A quadcopter's leg ends in two parallel metal plates 10 mm apart, and this piece between them has to meet the ground first, cushion the landing and grip. Two round spacers, 5 mm in diameter, cross the gap; the lower is 38 mm from the upper, down a line that leans 30 degrees outward from vertical. The floor is 42 mm below the upper spacer, and the plates end about 2.5 mm above it. A hard landing brings 80 N up and 40 N sideways, on concrete or grit, and 2,400 pieces are needed a year.

It has to be soft, tough against grit and cheap at 2,400 a year, so I mould it in TPU. It fills the 10 mm gap, and the plates keep it from folding sideways.

Both spacers pass through it in 5.1 mm holes. They carry the load, and two of them stop it turning, so it needs no screws of its own. It follows the leg's lean and runs past the plates' ends, so that about 2.5 mm of rubber stands below the metal. The corner that lands is rounded to 3.2 mm, the others to 2.

A long window between the spacers leaves walls of about 3.4 mm. That saves mass and avoids a thick lump that would sink as it cools. The mould parts in the middle of the thickness, with 1 degree of draft to each face.

CAD program (CadQuery, mm):

```python
"""Foot. Parted in the middle of its thickness, at z = 0.
x is outward and y up. The upper spacer is at (-18, -20), and so the floor is at y = -62."""

from math import cos, radians, sin
import cadquery as cq

ARM_W = 10
STANDOFF_D = 5
LEG_LEAN = 30
LEG_KNEE, LEG_SCREW_PITCH = (-18, -20), 38


def polar(r, angle, centre=(0, 0)):
    return centre[0] + r * cos(radians(angle)), centre[1] + r * sin(radians(angle))


def outline(corners, r=0):
    """A polygon with corners rounded to r; a corner (x, y, radius) has its own."""
    points = [p[:2] for p in corners]
    shape = cq.Sketch().polygon(points + points[:1])
    for x, y, *own in corners:
        if radius := own[0] if own else r:
            shape = shape.reset().vertices(cq.selectors.NearestToPointSelector((x, y, 0))).fillet(radius)
    return shape.reset()


def on_leg(along, across=0):
    """A point of a leg, measured from the upper of the foot's two spacers."""
    return polar(across, LEG_LEAN, polar(along, LEG_LEAN - 90, LEG_KNEE))


LEG_SCREWS = [LEG_KNEE, on_leg(LEG_SCREW_PITCH)]
FOOT = [(*on_leg(-4.5, -6.5), 2), (*on_leg(46.8, -5.2), 3.2), (*on_leg(46.8, 5.2), 2), (*on_leg(-4.5, 6.5), 2)]
WINDOW = [on_leg(6, -2.8), on_leg(32.5, -2.2), on_leg(32.5, 2.2), on_leg(6, 2.8)]

foot = (
    cq.Workplane("XY")
    .placeSketch(outline(FOOT))
    .extrude(ARM_W / 2, taper=1)
    .mirror("XY", union=True)
)

# The window is narrowest at the parting plane
window = (
    cq.Workplane("XY", origin=(0, 0, -ARM_W / 2))
    .placeSketch(outline(WINDOW, 1.5))
    .extrude(ARM_W / 2, taper=1)
    .mirror("XY", union=True)
)

holes = (
    cq.Workplane("XY")
    .pushPoints(LEG_SCREWS)
    .circle(STANDOFF_D / 2 + 0.05)
    .extrude(ARM_W, both=True)
)

result = foot.cut(window).cut(holes)
```
